Four equal arms carry the cutting deck of a remote mower and let it rise and fall level. Each is fixed to a turning cross shaft and holds the deck at its free end.

- Shaft: steel tube, 25 mm outside.
- Deck pivot: 90 mm from the shaft's axis and parallel to it. It runs in a pressed-in bush, 17 outside, with an 8 mm barrel and a flange of 23 × 1.
- Arm and bush flange share 10.5 mm between the deck's runner and the shaft's bearing flange, with play on both sides.
- The arm swings from about 6° to 46° below level.
- The deck weighs 19 kg. A stump can put 700 N along one arm; a 25° bank adds 79 N sideways.
- Wet grass and dust.
- 1,200 a year.

The bush settles the thickness: its 8 mm barrel wants a full seat, so the arm is 8 mm S235. That leaves 1.5 mm of the 10.5 mm for play once the bush's flange is in.

The outline tapers from a boss of 44 mm at the shaft to an eye of 34 mm. Around the 17 mm seat this leaves 8.5 mm of steel each side, and 700 N over 2 × 8.5 × 8 mm² is only 5 MPa. The side load is harder on a flat arm: 79 N × 90 mm on a section of 34 × 8 gives 20 MPa, even if one arm takes it all.

The arm is laser-cut. The shaft hole is 25.3 mm, which slides over the tube for welding. The bush's hole is cut small, then drilled and reamed to 17 mm, since a laser edge is too rough for a press fit. The seat is masked when the arm is coated.

There is no room for a weld on the arm's faces. A 3 mm fillet would foul the bearing flange, 1 mm from the arm's outer face; on the inner face it would foul the deck's runner, which passes 1.5 mm away and comes up to the shaft at the top of the swing. So the shaft hole is countersunk after the laser, with a chamfer of 4 mm × 45° on the runner's side; the weld goes in there only, and is ground flush. Even if 2 mm at its root don't fuse, the 2 mm left round the tube carry 700 N at 700 / (π × 25 × 2) = 4.5 MPa, and the side load at 79 × 90 / (π × 12.5² × 2) = 7 MPa. The outline is symmetrical, so the same arm, turned over, serves the mower's other side.

The part in build123d (millimetres):

```python
"""Lift arm."""

import math
from build123d import *

LINK_T = 8
LIFT_D = 25
ARM_L = 90
SMALL_BUSH = (15, 17, 9, 23, 1)
ARM_BOSS_R = 22
BUSH_EYE_R = 17
SHAFT_HOLE = LIFT_D + 0.3
WELD_CHAMFER = 4  # sinks the weld to the shaft


def sin(degrees):
    return math.sin(math.radians(degrees))


def cos(degrees):
    return math.cos(math.radians(degrees))


def lever(length, root_r, end_r):
    """A tapered outline from a boss at the origin to an eye on +x."""
    lean = math.degrees(math.asin((root_r - end_r) / length))
    root, end = (root_r * sin(lean), root_r * cos(lean)), (length + end_r * sin(lean), end_r * cos(lean))
    with BuildSketch() as sketch:
        Circle(root_r)
        with Locations((length, 0)):
            Circle(end_r)
        Polygon((root[0], -root[1]), (end[0], -end[1]), end, root, align=None)
    return sketch.sketch


length = ARM_L
t = LINK_T
root_r = ARM_BOSS_R
root_hole = SHAFT_HOLE
end_r = BUSH_EYE_R
end_hole = SMALL_BUSH[1]

with BuildPart() as piece:
    extrude(lever(length, root_r, end_r), amount=t)
    Hole(root_hole / 2)
    Cone(root_hole / 2 + WELD_CHAMFER, root_hole / 2, WELD_CHAMFER, align=(Align.CENTER, Align.CENTER, Align.MIN), mode=Mode.SUBTRACT)  # z = 0 faces the deck's runner
    with Locations((length, 0)):
        Hole(end_hole / 2)

result = piece.part
```
